A pool cleaner sucks debris up through a slot in a 2.5 mm plastic shelf, and this flap must let it in and keep it in once the pump stops. Measured from the shelf's centre, the slot runs from x = -9.8 to 1.8 mm and y = ±38.8 mm. The shelf ends at x = ±12.4 and y = ±41.4 mm, and three 3.1 mm holes lie at x = 6 mm, 28 mm apart. There is 30 mm of free height above. The flap opens up to 60 degrees in chlorinated or salt water, under at most 4 kPa. The same piece must also close a drain grille from below, with the same holes and 1.2 mm slots between x = -10 and 0. Each use needs 60,000 a year, and the flap is fitted by hand without glue.

The flap has to bend easily, sink shut by itself and survive pool chemicals. EPDM does all three, being slightly heavier than water. Compression moulding forms sheet and fastenings in one piece.

The sheet is 24 x 82 mm and 1 mm thick, so it laps the slot by 2.2 mm at its free edge and both ends and stays on the shelf. Over the holes a bar brings it to 2.5 mm. This keeps the fastened side flat, and the bend falls in the thin strip beside the slot. Against the grille, the sheet only has to bridge 1.2 mm slots.

Three 3 mm tails pass through the holes. Behind the 2.5 mm wall each widens to 4.4 mm, then tapers to 2.5 mm and runs on as a pull tail 15 mm long, which is started by hand, drawn through with pliers and then cut off behind the taper. A bare taper to 2 mm, 2.5 mm long, would jam in the 3.1 mm hole with its tip about 1 mm short of the far side, where nothing can grip it. The barbs are soft enough to strip out of the mould without slides.

The model, in CadQuery:

```python
"""Inlet flap."""

import cadquery as cq

WALL = 2.5
MOUTH_W = 20
MOUTH_L = 78
TAIL_X, TAIL_D, TAIL_PITCH = 6, 3, 28  # tails of the flaps
PULL_D, PULL_L = 2.5, 15  # pull tails, cut off once the barbs are through

# as moulded; it lies on the slot's shelf, or under the drain grille, at z = 0; three barbed tails are pulled through the holes
flap = (
    cq.Workplane("XY")
    .rect(MOUTH_W + 4, MOUTH_L + 4)
    .extrude(1)
    .edges("|Z")
    .fillet(3)
)
rib = cq.Workplane("XY", origin=(TAIL_X + 1, 0, 1)).rect(7, MOUTH_L).extrude(1.5)

tail = (
    cq.Workplane("XZ")
    .polyline([
        (0, 0),
        (TAIL_D / 2, 0),
        (TAIL_D / 2, -WALL),
        (TAIL_D / 2 + 0.7, -WALL),
        (TAIL_D / 2 + 0.7, -WALL - 0.5),
        (PULL_D / 2, -WALL - 3),
        (PULL_D / 2, -WALL - 3 - PULL_L),
        (0, -WALL - 3 - PULL_L),
    ])
    .close()
    .revolve(360, (0, 0), (0, 1))
)

flap = flap.union(rib)
for y in (-TAIL_PITCH, 0, TAIL_PITCH):
    flap = flap.union(tail.translate((TAIL_X, y, 0)))

result = flap
```
